The hand's torque, up to 8 N m, reaches the ball of a 138 bar valve through this piece, which must never be blown out. Heights are from the ball's centre: the ball has a slot 5 mm wide with its floor at 11.3 mm; the body has a 15.2 mm counterbore up to 16.8 mm, holding a 0.8 mm washer, then a 10.1 mm hole, and 10 mm bore packing from 18.3 to 21.3 mm. A 3 mm thick lever with a slot 5.6 mm across flats, square to the ball's slot, sits at 25.5 mm and may sink 1 mm as the packing wears; above it come springs 2.5 mm high and an M10 nut 6.5 mm high, which pull with 1.26 kN. It is fitted through the body's 30.4 mm chamber, and 8,000 are needed a year.

Blow-out is ruled out by shape: a 15 mm collar, wider than the 10.1 mm hole, so the stem enters from inside. At 27.5 mm long it just fits upright in the chamber.

The foot is a tang 4.9 mm thick and as long as the collar is wide. Its shear is 8,000 / (0.267 × 15 × 4.9²) = 83 MPa.

The lever's flats are 5.5 mm apart and are the weakest place, with about 116 MPa of shear, or 200 MPa equivalent. Annealed 316 yields at about 205 MPa, so I turn the stem from cold-drawn 316 bar. The flats start at 24.2 mm, which lets the lever sink its 1 mm, and lie at right angles to the tang, as the two slots do. The M10 thread starts above the lever, which therefore drives on plain metal. The shank is finished fine for the packing.

The model, in CadQuery:

```python
"""Stem. Origin at the ball centre. The collar keeps it from blowing out."""

import cadquery as cq

BREAK = 0.3
LEAD = 1
SLOT_W = 5
BOSS_TOP = 23
STEM_D = 10
STEM_FLATS = 5.5
STEM_FOOT = 11.5
STEM_TOP = 39
COLLAR_D = 15
COLLAR_Z = 14.5
COLLAR_T = 1.5
PACKING_Z = 18.3
PACKING_ROOM = 3
GLAND_FLANGE = 1.5
GLAND_NOSE = 2.7
PLAY = 0.1  # on the diameter or width of running fits
THRUST_Z = COLLAR_Z + COLLAR_T
GLAND_Z = PACKING_Z + PACKING_ROOM
HUB_Z = GLAND_Z + GLAND_NOSE + GLAND_FLANGE
TAKE_UP = GLAND_Z + GLAND_NOSE - BOSS_TOP  # so far gland and lever can follow the packing
FLATS_Z = HUB_Z - TAKE_UP - BREAK

stem = (
    cq.Workplane("XY", origin=(0, 0, STEM_FOOT))
    .circle(COLLAR_D / 2)
    .extrude(THRUST_Z - STEM_FOOT)
    .faces(">Z")
    .workplane()
    .circle(STEM_D / 2)
    .extrude(STEM_TOP - THRUST_Z)
    .faces(">Z")
    .chamfer(LEAD)
)

# the tang, as long as the collar is wide
tang_sides = (
    cq.Workplane("XY", origin=(0, 0, COLLAR_Z))
    .rarray(1, SLOT_W - PLAY + COLLAR_D, 1, 2)
    .rect(COLLAR_D, COLLAR_D)
    .extrude(STEM_FOOT - COLLAR_Z)
)

# the lever's flats lie along the ball's bore
flats = (
    cq.Workplane("XY", origin=(0, 0, FLATS_Z))
    .rarray(STEM_FLATS + STEM_D, 1, 2, 1)
    .rect(STEM_D, STEM_D)
    .extrude(STEM_TOP - FLATS_Z)
)

result = stem.cut(tang_sides).cut(flats)
```
